A spring-driven shaft is held ready by a roller on its stop arm, which rests on a latch. This pin carries the roller. Measured from the arm's face, the arm is 8 mm thick with a reamed Ø10 hole, and a Ø3 spring pin crosses it at mid-thickness. On the other side sits a needle roller without an inner ring, 10 mm inside, 19 outside and 9.8 wide; it must stay on and turn freely. A swinging plate passes 12.3 mm from the arm's face on that side. The latch carries about 290 N through the roller, with a knock each time the arm lands, and the roller rolls off under load at every release. 600 pins a year, greased, indoors.

The needles run straight on the pin, so its surface is a bearing race. I turn it from 16MnCr5, case harden it to 60 HRC, 0.6 mm deep, and grind it to 9.99 mm. The wheel cannot grind into a sharp corner where the shank meets the head, and what it leaves there would rub on the roller. So the shank has a groove against the head, 1 mm wide and turned to Ø9.4, into which the wheel runs out.

Strength does not set the size. The load acts 5 mm from the arm: 290 × 5 / 98 = 15 MPa in bending. The roller's bore decides the diameter.

A head of Ø16 keeps the roller on. It starts 10 mm from the arm, which gives the roller 0.2 mm of end play. At 1.5 mm thick it ends at 11.5 mm, 0.8 clear of the swinging plate; a clip in a groove would need more length.

The shank fills the arm's 8 mm and ends flush. Its Ø3 cross hole is drilled before hardening.

The part in CadQuery (millimetres):

```python
"""Stop pin. The stop roller's needles run on it; z = 0 is the face of the arm, in which it is cross-pinned."""

import cadquery as cq

NEEDLE_RUN = 0.01  # comes off a shaft that needles run on
END_PLAY = 0.2
EDGE = 0.4  # chamfer on turned ends
STOP_ARM_T = 8
STOP_PIN_D = 10
STOP_ROLLER_W = 9.8
GROOVE_D, GROOVE_W = 9.4, 1  # against the head, for the grinding wheel

r, head = (STOP_PIN_D - NEEDLE_RUN) / 2, -STOP_ROLLER_W - END_PLAY

pin = (
    cq.Workplane("XZ")
    .polyline([(0, head - 1.5), (8, head - 1.5), (8, head), (GROOVE_D / 2, head), (GROOVE_D / 2, head + GROOVE_W),
               (r, head + GROOVE_W), (r, STOP_ARM_T), (0, STOP_ARM_T)])
    .close()
    .revolve(360, (0, 0), (0, 1))
    .faces("<Z or >Z")
    .edges("%CIRCLE")
    .chamfer(EDGE)
)
cross_hole = (
    cq.Workplane("XZ", origin=(0, 0, STOP_ARM_T / 2))
    .circle(3 / 2)
    .extrude(STOP_PIN_D, both=True)
)

result = pin.cut(cross_hole)
```
